The robot's hands have no moving fingers. They carry props of 0.1 kg with a round 15 mm stem, 40 mm long between two 25 mm collars, one of which unscrews. Please design the half that takes the screws; a second half closes it from the other side.

Datum: elbow axis at z 0, hand at −z, seam in the plane y 0, x outward. The forearm ends in a tongue, 17.6 mm wide and 3 thick, centred on the seam and reaching z −83.1. It has holes at x ±5.5, z −79.5. The screws are 2.2 × 9.5 tapping screws whose heads bear at y −3. Above the hand lies a flange with its underside at z −73, and behind its back a guard at x 18.6.

Stay within 16 mm of the seam and above z −115. The hand gets knocked on desks and floors. One shape must serve left and right, turned half round. That makes 10,000 a year.

A stem that is threaded through needs an eye, not a grip. I give the hand a hole of 15.7 mm at the seam, square to it, which leaves 0.35 mm all round a 15 mm stem; the collars keep the prop in. A 4 mm slit opens the eye toward the inner side and makes the hand a C.

The half is an injection-moulded ABS shell, 14.5 mm deep. Its outer face is 1.7 mm thick, and the walls round the edge, the eye and the slit are 1.4 to 1.6 mm; behind the bevel the shell thins to 1.3 mm. Solid, it would sink at the surface and add mass at the arm's end. The eye and the slit widen by a degree toward the outer face, so everything draws square to the seam without slides.

Two bosses come down to the tongue at y 1.5 and clamp it against the other half, so the joint doesn't hang on the thin walls. The screws bite 5 mm into them. The outer edge is bevelled in two steps, so that knocks don't meet a sharp corner.

The part in CadQuery (millimetres):

```python
"""Hand half."""

import math
import cadquery as cq

DRAFT = 1  # degrees
BORE_DRAFT = 0.6
FIT = 0.1  # between pieces that locate each other
PILOT = 1.75
BOSS = 4.6
WRIST_Z, WRIST_TRIM_T = -70, 3
HAND_W, HAND_WALL = 29, 1.7  # hollow, in two halves with a seam
HAND_EDGE = [(-11.5, WRIST_Z - WRIST_TRIM_T, 1), (18.5, WRIST_Z - WRIST_TRIM_T, 6), (18.5, -101, 3), (13, -109, 4), (-10, -109, 4), (-12.5, -101, 3), (-12.5, -89, 3)]
GRIP_AT, GRIP_D, GRIP_GAP = (2, -95), 16, 4
HAND_SCREWS = [(-5.5, -79.5), (5.5, -79.5)]
TONGUE_W, TONGUE_T = 17.6, 3


def corners(points):
    """Each corner of a closed outline with the way back, the way on and its radius."""
    flat = [cq.Vector(a, b) for a, b, _ in points]
    return [(here, (flat[k - 1] - here).normalized(), (flat[(k + 1) % len(flat)] - here).normalized(), points[k][2]) for k, here in enumerate(flat)]


def outline(points, level):
    """A closed wire through (x, z, corner radius), square to Y."""
    path = cq.Workplane("XZ", origin=(0, level, 0))
    for k, (here, back, on, r) in enumerate(corners(points)):
        half = back.getAngle(on) / 2
        reach = r / math.tan(half)
        first = here + back * reach
        path = path.lineTo(first.x, first.y) if k else path.moveTo(first.x, first.y)
        if r:
            middle = here + (back + on).normalized() * (r * (1 / math.sin(half) - 1))
            last = here + on * reach
            path = path.threePointArc((middle.x, middle.y), (last.x, last.y))
    return path.close().val()


def inset(points, by):
    """The clockwise outline moved inward; outward if by is negative."""
    moved = []
    for here, back, on, r in corners(points):
        first, second = cq.Vector(-back.y, back.x), cq.Vector(on.y, -on.x)
        there = here + (first + second) * (by / (1 + first.dot(second)))
        moved.append((there.x, there.y, r and max(r - by, 0.25)))
    return moved


def slope(length, draft=DRAFT):
    return abs(length) * math.tan(math.radians(draft))


def stacked(*layers):
    """A solid ruled through (outline, level) layers."""
    return cq.Solid.makeLoft([outline(points, level) for points, level in layers], True)


def drafted(points, start, end, draft=DRAFT):
    """An outline extruded from start to end, narrowing by the draft."""
    return stacked((points, start), (inset(points, slope(end - start, draft)), end))


def peg(at, d, start, end, draft=BORE_DRAFT):
    """A round post or hole, d across at start, narrowing by the draft toward end."""
    return cq.Solid.makeCone(d / 2, d / 2 - slope(end - start, draft), end - start, cq.Vector(at[0], start, at[1]), cq.Vector(0, 1, 0))


GRIP_SLOT = [
    (GRIP_AT[0] - 20, GRIP_AT[1] - GRIP_GAP, 0),
    (GRIP_AT[0] - 20, GRIP_AT[1], 0),
    (GRIP_AT[0], GRIP_AT[1], 0),
    (GRIP_AT[0], GRIP_AT[1] - GRIP_GAP, 0),
]

# Half a hand: a fixed, smooth C. It doesn't grip: it carries props with a stem of up to 15 mm and a shoulder at each end, such as a dumbbell.
face = HAND_W / 2
skin = (
    cq.Workplane(obj=stacked((HAND_EDGE, 0), (inset(HAND_EDGE, 0.25), face - 2), (inset(HAND_EDGE, 0.8), face - 0.6), (inset(HAND_EDGE, 2.2), face)))
    .cut(cq.Workplane(obj=peg(GRIP_AT, GRIP_D - 0.3, -1, face + 1, -DRAFT)))
    .cut(cq.Workplane(obj=drafted(GRIP_SLOT, -1, face + 1, -DRAFT)))
)

floor = HAND_W / 2 - HAND_WALL
room = (
    cq.Workplane(obj=drafted(inset(HAND_EDGE, HAND_WALL - 0.1), -1, floor, BORE_DRAFT))
    .cut(cq.Workplane(obj=peg(GRIP_AT, GRIP_D + 2 * HAND_WALL - 0.5, -2, floor + 1, -BORE_DRAFT)))
    .cut(cq.Workplane(obj=drafted(inset(GRIP_SLOT, 0.2 - HAND_WALL), -2, floor + 1, -BORE_DRAFT)))
)
tongue = (
    cq.Workplane("XZ", origin=(0, 0, WRIST_Z - 4))
    .rect(TONGUE_W + 2 * FIT, 6)
    .extrude(TONGUE_T / 2 + FIT, both=True)
)

half = skin.cut(room).cut(tongue)
for at in HAND_SCREWS:
    half = half.union(cq.Workplane(obj=peg(at, BOSS, TONGUE_T / 2, HAND_W / 2 - 1, -DRAFT)))
for at in HAND_SCREWS:
    half = half.cut(cq.Workplane(obj=peg(at, PILOT + 0.05, TONGUE_T / 2, floor)))

result = half
```
